In an earthquake a wafer stocker must not slide on its levelling feet, so four brackets tie its end beams to M12 anchor rods in the floor. Taking half the weight of the full machine as the sideways force, 2570 kg × 9.81 × 0.5 / 4 makes about 3.2 kN on each. The beam's inner face is the datum: the beam lies 60 to 110 mm above the floor with 5 mm corner radii, the rod stands 50 mm inward from that face, a 36 mm opening for the spanner lies straight above it, and floor plates start at 102 mm. The floor may be uneven by a few millimetres, and 120 brackets are needed a year.

The bracket has to bring a level force from a beam 60 mm up down to a rod at floor level. Equal angle, 90 × 90 × 10 mm in S235, already has that shape. An 80 mm length is sawn off, drilled once and welded to the beam.

Its sole is set 3 mm above the floor and shimmed after levelling. The rod is then loaded in shear close to the floor, where a bracket in the air would bend it. The upright leg ends at 93 mm, which gives 28 mm of contact on the beam's flat and stays 9 mm under the floor plates.

The leg bends below the beam. From the middle of the sole to the flat is 57 mm, so 3200 × 57 / 1333 mm³ = 137 MPa. A 6 mm leg would see over 350 MPa and yield.

The 14 mm hole leaves 1 mm each way for a rod that is drilled slightly off its mark.

CAD program (OpenSCAD, mm):

```openscad
// Anchor lug.

$fn = 96;

anchor_reach = 50;
anchor_leg = 90;
anchor_t = 10;
anchor_width = 80;
hole_d = 14;

eps = 0.01;

difference() {
    union() {
        translate([-anchor_width / 2, 0, 0])
            cube([anchor_width, anchor_leg, anchor_t]);
        translate([-anchor_width / 2, 0, 0])
            cube([anchor_width, anchor_t, anchor_leg]);
    }
    translate([0, anchor_reach, -eps])
        cylinder(d = hole_d, h = anchor_t + 2 * eps);
}
```
